- Holds a robot vacuum's bin in its bay. One finger presses it down 3.5 mm and then draws the bin out by it.
- Datum: x from the middle, z from the floor, d rearward from the pocket's front wall.
- Pocket in the bin: x ±25.5 at the top, slightly narrower below, floor z 30.5. Guides at its rear corners start at d 11.
- Upper stop: a plate at z 60.2 with a notch 33 mm wide, its top at z 63.2.
- The bin's outer face has an opening 35 mm wide from z 40 up, at about d 16.5.
- A trim 1.3 mm thick is glued on the cup's rim, from d 15.
- Keeper on the robot's shell: front face d 6.2, underside z 63.7. The bin is pushed in forward, under it.
- Spring: 6 mm, at d 8, from z 30.5, 13 mm long at rest; 3 to 5 N.
- Worst load: the whole robot, 3.3 kg, lifted by the latch.
- 200,000 a year.

Pressing and pulling should be one movement, so barb, slide and finger cup are a single ABS moulding.

A plate 50 mm wide slides in the pocket. Runners at its sides fill the depth up to the guides with about a quarter of a millimetre of play, so it doesn't jam when pressed off centre.

The barb is 16 mm wide and rises to z 65.5, which gives 1.8 mm of hold behind the keeper; the 3.5 mm stroke clears it. Its front is a 25° ramp, so the bin latches when it is pushed home. Its rear face is square.

The cup is open at the top and 32 mm wide. A lip inside stands 3 mm above its floor, with 7.5 mm of depth for the fingertip. Lifting the robot pulls with 32 N, which gives up to 7 MPa at the lip's root.

The mould needs no slides: a window through the back lets the core form the inner face of the lip.

The model, in CadQuery:

```python
"""Latch. Built lying on its back: y is up in the robot, from the floor; z points rearward, from d 0.4. A finger in the cup presses it down, and draws the bin out by the lip."""

from math import radians, tan
import cadquery as cq

DRAFT, SLIM = 1, 0.6  # mould draft: usual, and on tall walls
WALL = 2
BIN_RIM_Z = 60.2
BIN_TOP_Z = 63.2
PORT_X = 25.5
PORT_SEAT_Y = -146
LATCH_X = 16
LATCH_Z = (43.5, 62)
LATCH_FACE_Y = -161
LATCH_BACK_Y, KEEPER_Y = PORT_SEAT_Y - 0.4, -152.2  # a foam seal ahead of the bin pushes it rearward, which holds the barb against the keeper
LATCH_BARB_Z, LATCH_RAMP, LATCH_GUIDE_Y, LATCH_FOOT_Z, LATCH_LIP = 65.5, 25, -157, 34.5, 3


def lean(height, draft=SLIM):
    """How far a drafted face moves in over that height."""
    return abs(height) * tan(radians(draft))


def rect(x0, x1, y0, y1, r=0, corners=None):
    s = cq.Sketch().push([((x0 + x1) / 2, (y0 + y1) / 2)]).rect(x1 - x0, y1 - y0).reset()
    return s.vertices(corners).fillet(r).reset() if r else s


def prism(sketch, z0, z1, draft=DRAFT):
    """The sketch drawn from z0 to z1, narrowing by the draft."""
    return cq.Workplane("XY", origin=(0, 0, z0)).placeSketch(sketch).extrude(z1 - z0, taper=draft)


def latch_cup(inset=0):
    return rect(inset - LATCH_X, LATCH_X - inset, LATCH_Z[0] + inset, LATCH_Z[1] + inset, 5 - inset, "<Y")


def latch_window():
    """The core reaches the back of the finger's lip through it."""
    floor = LATCH_Z[0] + 2.2
    return prism(rect(-10.4, 10.4, floor - 0.2, floor + LATCH_LIP + 0.3), 0, 10.5)


depth, wide, barb = LATCH_BACK_Y - LATCH_FACE_Y, PORT_X - 0.5, LATCH_BACK_Y - KEEPER_Y - 0.05
guide, ramp = LATCH_BACK_Y - LATCH_GUIDE_Y - 0.12, (LATCH_BARB_Z - BIN_TOP_Z) / tan(radians(LATCH_RAMP))

p = (
    prism(rect(-wide, wide, LATCH_FOOT_Z, BIN_RIM_Z, 1), 0, WALL)
    .union(prism(latch_cup(), 0, depth, SLIM))
    .cut(prism(latch_cup(2.2), depth, 3))
)

# Runners that follow the pocket's draft with 0.25 of play, the lip and the barb
taper = (
    cq.Workplane("YZ")
    .polyline([
        (LATCH_FOOT_Z, 0),
        (LATCH_FOOT_Z, guide - lean(BIN_RIM_Z - LATCH_FOOT_Z)),
        (BIN_RIM_Z, guide),
        (BIN_RIM_Z, 0),
    ])
    .close()
    .extrude(wide, both=True)
)
for x0, x1, pad0, pad1 in [(wide - 2, wide, wide - 3, wide - 1), (-wide, 2 - wide, 1 - wide, 3 - wide)]:
    runner = prism(rect(x0, x1, LATCH_FOOT_Z + 1, BIN_RIM_Z), 0, guide, SLIM).intersect(taper)
    pad = prism(rect(pad0, pad1, BIN_RIM_Z - 4, BIN_RIM_Z - 0.5), 0, -0.25)
    p = p.union(runner).union(pad)

p = p.union(prism(rect(-10, 10, LATCH_Z[0] + 1, LATCH_Z[0] + 2.2 + LATCH_LIP), 10.5, 12.5))
p = p.cut(latch_window())
p = p.union(
    cq.Workplane("YZ")
    .polyline([
        (LATCH_Z[1] - 1, 0),
        (LATCH_Z[1] - 1, barb),
        (LATCH_BARB_Z, barb),
        (LATCH_BARB_Z, ramp),
        (BIN_TOP_Z, 0),
    ])
    .close()
    .extrude(8, both=True)
)

result = p
```
